Two ball bearings, 20 × 32 × 7 mm, sit on a 20 mm shaft with their facing sides 106 mm apart, and each carries one of two legs that swing together. A spacer is needed to keep their inner rings, about 24 mm across at the face, from sliding toward each other, without touching the shields or outer rings that turn past it. It carries sideways pushes but no weight, must not preload the bearings, and has free room out to 14 mm from the shaft's axis; the product is used indoors and two spacers are made a year.

The load is light and purely endwise, so a plain turned tube of 6061-T6 is enough. It weighs about 38 g, a third of the same piece in steel.

I make it 105.4 mm long. That leaves 0.3 mm at each end, so the spacer cannot push the inner rings apart and preload the bearings. The 20.2 mm bore slides over the shaft with 0.1 mm all round.

The outside is 24 mm. Chamfers of 0.5 mm bring the end faces down to 23 mm, which keeps them on the inner rings. The length is over five times the bore, so it is bored half from each end.

The part in build123d (millimetres):

```python
"""Hip sleeve."""

from functools import cache
from build123d import *

INNER_Y = 42
HIP_BEARING = (20, 32, 7)  # 6804 ZZ C3, oiled
EDGE = 0.5
HUB_WIDTH = 36
END_PLAY = 0.3  # at each end of shaft and sleeve
COLLAR_Y = INNER_Y + HUB_WIDTH / 2
SLEEVE_D, SLEEVE_BORE, SLEEVE_LENGTH = 24, 20.2, 2 * (COLLAR_Y - HIP_BEARING[2] - END_PLAY)


def half_section(*points):
    """Half of a turned piece, as (radius, z) corners."""
    with BuildSketch(Plane.XZ) as section:
        Polygon(*points, align=None)
    return section.sketch


def ring_section(outside, bore, length, edge=0.0):
    r, b = outside / 2, bore / 2
    rim = [(r - edge, 0), (r, edge), (r, length - edge), (r - edge, length)] if edge else [(r, 0), (r, length)]
    return half_section((b, 0), *rim, (b, length))


@cache
def make_hip_sleeve():
    with BuildPart() as sleeve:
        revolve(ring_section(SLEEVE_D, SLEEVE_BORE, SLEEVE_LENGTH, EDGE), Axis.Z)
    return sleeve.part


result = make_hip_sleeve()
```
